Each wheel of a hand truck turns on this part, 40,000 a year. Distances are from the tyre's middle plane, where a load of 980 N acts. Two ball bearings, 16 x 35 x 11 mm, run on a fixed axle, between loose washers whose faces are 45.4 mm inboard and 12.4 mm outboard. A square flange plate with a 40.4 mm bore, lying 2 to 7 mm inboard, is permanently joined to the hub on its inboard face. The two rim halves, with 41 mm bores, slip over the hub and lie against the plate's other face. The wheel is used in rain and grit, and the bearings must stay in place when it is knocked sideways.

A length of S235 tube, 40 x 4 mm, fits the flange with 0.4 mm to spare and welds easily. It is 57 mm long, from 45 mm inboard to 12 mm outboard, which leaves 0.4 mm to the washer at each end.

A seat 11 mm deep is turned in each end, so the bearings sit flush. The seats are 34.97 mm in diameter, a press fit on the 35 mm ring. The tube's 32 mm bore leaves a 1.5 mm shoulder behind each bearing, which takes side knocks. About 2.5 mm of wall remains round the ring.

The bearings' centres are 46 mm apart. The tyre runs close to the outboard one, which carries 980 x 39.5 / 46 = 842 N.

The outboard seat begins only 8 mm from the flange weld, so it is bored after welding, when the heat can no longer distort it. The seats are masked when the hub is painted. Both ends have a 0.5 mm chamfer.

The part in FreeCAD (millimetres):

```python
"""Hub. A 16 x 35 x 11 ball bearing is pressed into each end, against a shoulder.

The inboard end lies on z = 0 and outboard is +z; the tyre's middle plane is at z = 45.
"""

import FreeCAD as App
import Part
from FreeCAD import Vector

BEARING_D = 35
BEARING_W = 11
HUB_D, HUB_WALL, HUB_OUT, HUB_IN, HUB_CHAMFER = 40, 4, 12, 45, 0.5
SEAT_D = BEARING_D - 0.03  # P7 press fit


def tube(d, wall, length):
    return Part.makeCylinder(d / 2, length).cut(Part.makeCylinder(d / 2 - wall, length))


length = HUB_IN + HUB_OUT
hub = tube(HUB_D, HUB_WALL, length)
for z in (0, length - BEARING_W):
    hub = hub.cut(Part.makeCylinder(SEAT_D / 2, BEARING_W, Vector(0, 0, z)))

end_edges = [
    e for e in hub.Edges
    if min(abs(e.CenterOfMass.z), abs(e.CenterOfMass.z - length)) < 1e-4
]
hub = hub.makeChamfer(HUB_CHAMFER, end_edges)

result = hub
Part.show(result)
```
